A toy drone's hollow folding arm is closed by two halves; this upper one holds the motor. Datum: pivot axis, split plane z 0, x toward the rotor; mm.

- Pivot post: 3.9 across at z 0, narrowing upward. The ear's roof is at z 4.05 out to radius 7; a 5.8 boss round the post comes down to z 3.05.
- Ear's open stop: a radial face between radius 5 and 7, to be met squarely, 42° to the arm's left or right depending on the corner.
- Motor: 8.5 × 20 can on x 26.5, bush 2.2 × 0.6, shaft up; about 90 °C, needs cooling by rotor wash.
- Propeller hub: underside z 11.9.
- Lower half: screws 1.4 × 5 from below at x 13.5 (head at z −2.65) and x 37.1 (head at z −2.1).
- Two 0.7 leads pass from motor to body at every fold angle.
- Knock: 15 N at the rotor, down or sideways.
- 800,000 a year, one shape for all corners.

Heat picks the material: next to a 90 °C can ABS would soften, so this is injection-moulded PA6, with 0.7 mm walls in the bar and 0.6 mm in the pod.

Three braced jaws hang under the cap. Each has a crush rib, and the ribs leave an 8.34 mm circle for the 8.5 mm can, so the motor presses in without glue and tolerances are taken up by the ribs. Between the jaws, three oval windows of 3.3 × 5.2 mm let the wash reach the can.

Near the pivot the side walls stop at x 3.4, so the leads can leave at any fold angle without being swept by a wall. Heels of 6.9 mm radius stand on both sides, so that at any corner one of them meets the open stop squarely. A 1 mm recess on top clears the ear's boss.

The bar's screw boss runs 1.75 mm below the split and keys the two halves together. The arm is symmetrical about its length, so one mould serves all corners.

The part in build123d (millimetres):

```python
"""Arm top."""

import functools
import math
from build123d import *

BAR_WALL = 0.7
POD_WALL = 0.6
ARM_DRAFT = 2
RIB_DRAFT = 0.6
EDGE_R = 0.9
LEAD_IN = 0.3
PLAY = 0.1  # a side, between mouldings
PILOT_D = 1.1
BOSS_D = 3.0
EAR_R = 7
POST_D = 4
PIVOT_BOSS_D = 5.8
BOSS_DIP = 1
HINGE_D, HINGE_TOP_D = POST_D + 2 * PLAY, POST_D  # the post narrows upward
HEEL_ANGLE = 42  # a heel on each side of the arm's root meets the open stop squarely, so the ear's wall is pushed along its length
RING_R = 4.7
ARM_L, ARM_W, ARM_H = 26.5, 7, 7.8
WALL_END = 3.4  # the upper half has no wall behind this, so the leads leave the hub freely at any fold
BAR_SCREW_AT = 13.5
BAR_MEET = -1.75
POD_R, POD_BLEND = 9, 1.5
CAP_SHOULDER, CAP_TOP, CAP_FLAT_R, CAP_BLEND = 9.2, 11.3, 4.6, 2
LUG_AT = 10.6
LUG_D = 3.8
LUG_UP = 3.9
WINDOW_AT, WINDOW_SIZE, WINDOWS = 6.1, (3.3, 5.2), 3
JAW_END, JAW_GAP, JAW_RIB_L, JAW_RIB_END = 2.4, 5, 4.2, 3
CRUSH_D, CRUSH_END = 1.1, 3.5  # a crush rib on each jaw
KNEE_AT = 6
MOTOR_D = 8.5
BUSH_D = 2.2
MOTOR_GRIP = 0.16


def tan(degrees):
    return math.tan(math.radians(degrees))


def polar(r, degrees, at=(0, 0)):
    return at[0] + r * math.cos(math.radians(degrees)), at[1] + r * math.sin(math.radians(degrees))


def outline(points, inset=0.0, rounds=()):
    """A polygon with some corners rounded (index, radius), moved in by inset."""
    area = sum(a[0] * b[1] - b[0] * a[1] for a, b in zip(points, [*points[1:], points[0]]))
    with BuildSketch() as sketch:
        Polygon(*(points if area > 0 else points[::-1]), align=None)
        for index, radius in rounds:
            fillet(sketch.vertices().sort_by_distance((*points[index], 0))[0], radius)
        if inset:
            offset(amount=-inset, kind=Kind.INTERSECTION)
    return sketch.face()


def sector(r, middle, half):
    with BuildSketch() as plan:
        Circle(r)
        add(outline([(0, 0), polar(2 * r, middle - half), polar(2 * r, middle + half)]), mode=Mode.INTERSECT)
    return plan.face()


def drafted(face, z0, z1, angle):
    """The face at height z0, drawn up or down to z1 and narrowing by the draft angle."""
    solid = Solid.extrude_taper(face, (0, 0, abs(z1 - z0)), angle)
    return (solid if z1 > z0 else solid.mirror(Plane.XY)).moved(Pos(0, 0, z0))


def boss(at, d, root, tip, angle=RIB_DRAFT):
    """A drafted round boss or core pin, d across at its tip."""
    length = abs(tip - root)
    return Solid.make_cone(d / 2 + length * tan(angle), d / 2, length, Plane((*at, root), z_dir=(0, 0, tip - root)))


def rib(at, size, root, tip, turn=0.0, angle=RIB_DRAFT):
    """A drafted rib or slot, of that size in plan at its tip."""
    grow = 2 * abs(tip - root) * tan(angle)
    return drafted(Face.make_rect(size[0] + grow, size[1] + grow), root, tip, angle).moved(Location((*at, 0), (0, 0, turn)))


def bore(at, d, z0, z1):
    return Solid.make_cylinder(d / 2, abs(z1 - z0), Plane((*at, min(z0, z1))))


def lead_in(at, d, mouth, way, size=LEAD_IN):
    """The chamfer at the mouth of a hole that runs up (way = 1) or down (-1)."""
    return Solid.make_cone(d / 2 + size, d / 2 - 0.2, size + 0.2, Plane((*at, mouth), z_dir=(0, 0, way)))


def pilot(at, mouth, floor):
    """The drafted pilot hole of a thread-forming screw."""
    return boss(at, PILOT_D - abs(floor - mouth) * tan(RIB_DRAFT), mouth, floor).fuse(lead_in(at, PILOT_D, mouth, floor - mouth, 0.15))


POD = (ARM_L, 0)
LUG = (ARM_L + LUG_AT, 0)
BAR_SCREW = (BAR_SCREW_AT, 0)
HUB_OD = HINGE_D + 2 * BAR_WALL


def arm_bar(way, inset):
    """Root ring and bar of one arm half, or the channel inside them."""
    height, half, length = ARM_H / 2 - inset, ARM_W / 2 - inset, ARM_L - POD_R + 3
    with BuildPart() as bar:
        add(boss((0, 0), 2 * (RING_R - inset - height * tan(ARM_DRAFT)), 0, way * height, ARM_DRAFT))
        add(drafted(outline([(0, -half), (length, -half), (length, half), (0, half)]), 0, way * height, ARM_DRAFT))
        if not inset:
            fillet([e for e in bar.edges().filter_by(Axis.X) if abs(e.center().Z) > 1], EDGE_R / 2)
    return bar.part


def heels(way):
    with BuildPart() as both:
        add(drafted(sector(EAR_R - PLAY, 0, HEEL_ANGLE), 0, way * ARM_H / 2, ARM_DRAFT))
        fillet([e for e in both.edges() if abs(e.center().Z) > ARM_H / 2 - PLAY], EDGE_R / 2)
    return both.part


def lug(height):
    with BuildSketch() as plan:
        with Locations((LUG[0] - 2, 0)):
            SlotCenterToCenter(4, LUG_D)
    return drafted(plan.face(), 0, height, 1)


def about_pod(profile):
    return Solid.revolve(Plane.XZ * profile, 360, Axis.Z).moved(Location((*POD, 0), (0, 0, 180)))


def cap(inset):
    points = [(-3, -3), (POD_R + 3 * tan(ARM_DRAFT), -3), (POD_R - CAP_SHOULDER * tan(ARM_DRAFT), CAP_SHOULDER), (CAP_FLAT_R, CAP_TOP), (-3, CAP_TOP)]
    with BuildSketch() as profile:
        add(outline(points, inset, [(2, CAP_BLEND), (3, CAP_BLEND)]))
        Rectangle(20, 20, align=(Align.MIN, Align.MIN), mode=Mode.INTERSECT)
    return about_pod(profile.face())


def bar_joint(form):
    """The edges along which the bar meets the pod."""
    return form.edges().filter_by_position(Axis.X, ARM_L - POD_R - 0.5, ARM_L - POD_R + 1).filter_by(lambda e: PLAY < abs(e.center().Z) < ARM_H / 2 + PLAY)


@functools.cache
def arm_top_form():
    with BuildPart() as form:
        add([arm_bar(1, 0), cap(0)])
        fillet(bar_joint(form), POD_BLEND)
        add([heels(1), lug(LUG_UP)])
    return form.part


def crush_rib(top):
    """Straight where it grips, with a pointed end that leads the motor in."""
    with BuildPart() as pin:
        with BuildSketch(Plane.XZ):
            Polygon((0, top), (0, JAW_END), (CRUSH_D / 6, JAW_END), (CRUSH_D / 2, CRUSH_END), (CRUSH_D / 2, top), align=None)
        revolve(axis=Axis.Z)
    return pin.part


def knees(root):
    return [rib((ARM_L - KNEE_AT - 1.5, side * (ARM_W - BAR_WALL) / 2), (3, BAR_WALL), root, 0) for side in (-1, 1)]


def boss_recess():
    """In the arm's top, for the upper shell's pivot boss."""
    return boss((0, 0), PIVOT_BOSS_D + 4 * PLAY, ARM_H, ARM_H / 2 - BOSS_DIP)


ceiling, roof = CAP_TOP - POD_WALL / 2, ARM_H / 2 - BAR_WALL
with BuildPart() as jaws:  # three braced jaws that grip the motor, with the cooling air between them
    add(boss(POD, MOTOR_D + 2 * (POD_WALL + 2 * PLAY), ceiling, JAW_END))
    for k in range(WINDOWS):
        angle = k * 360 / WINDOWS
        add(rib(polar(MOTOR_D / 2, angle, POD), (JAW_GAP, JAW_GAP), 0, CAP_TOP, angle), mode=Mode.SUBTRACT)
        add(rib(polar(POD_R - JAW_RIB_L / 2, angle + 180, POD), (JAW_RIB_L, POD_WALL), ceiling, JAW_RIB_END, angle))
    add(boss(POD, MOTOR_D + PLAY, 0, CAP_TOP), mode=Mode.SUBTRACT)
    with Locations((*POD, 0)):
        with PolarLocations((MOTOR_D - MOTOR_GRIP + CRUSH_D) / 2, WINDOWS, start_angle=180):
            add(crush_rib(ceiling))
    add(knees(ceiling))
    add(cap(POD_WALL / 2), mode=Mode.INTERSECT)
with BuildPart() as arm:
    add(arm_top_form())
    add([arm_bar(1, BAR_WALL), cap(POD_WALL)], mode=Mode.SUBTRACT)
    add(jaws.part)
    # the open root with its rounded wall ends, the hub and the bar's screw boss
    add(rib((WALL_END - RING_R - 1, 0), (2 * RING_R + 2, 2 * RING_R + 2), 0, roof), mode=Mode.SUBTRACT)
    fillet([e for e in arm.edges() if abs(e.center().X - WALL_END) < PLAY and abs(e.center().Z - roof / 2) < PLAY], BAR_WALL * 0.4)
    add(boss((0, 0), PIVOT_BOSS_D + 4 * PLAY + 2 * BAR_WALL, roof + PLAY, roof - BOSS_DIP))
    add(rib((WALL_END, 0), (2 * (RING_R - WALL_END) + BAR_WALL, ARM_W - BAR_WALL), roof + PLAY, roof - BOSS_DIP))  # props the heels
    add([boss((0, 0), HUB_OD, roof, 0), boss(BAR_SCREW, BOSS_D, roof + PLAY, BAR_MEET)])
    add([boss((0, 0), HINGE_TOP_D, 0, ARM_H / 2), boss_recess(), bore(POD, BUSH_D + 4 * PLAY, 0, CAP_TOP)], mode=Mode.SUBTRACT)
    add([pilot(LUG, 0, LUG_UP), pilot(BAR_SCREW, BAR_MEET, roof)], mode=Mode.SUBTRACT)
    with BuildSketch(Plane.XY.offset(CAP_SHOULDER - 2)):
        with Locations(POD):
            with PolarLocations(WINDOW_AT, WINDOWS):
                Ellipse(WINDOW_SIZE[0] / 2, WINDOW_SIZE[1] / 2)
    extrude(amount=5, mode=Mode.SUBTRACT)

result = arm.part
```
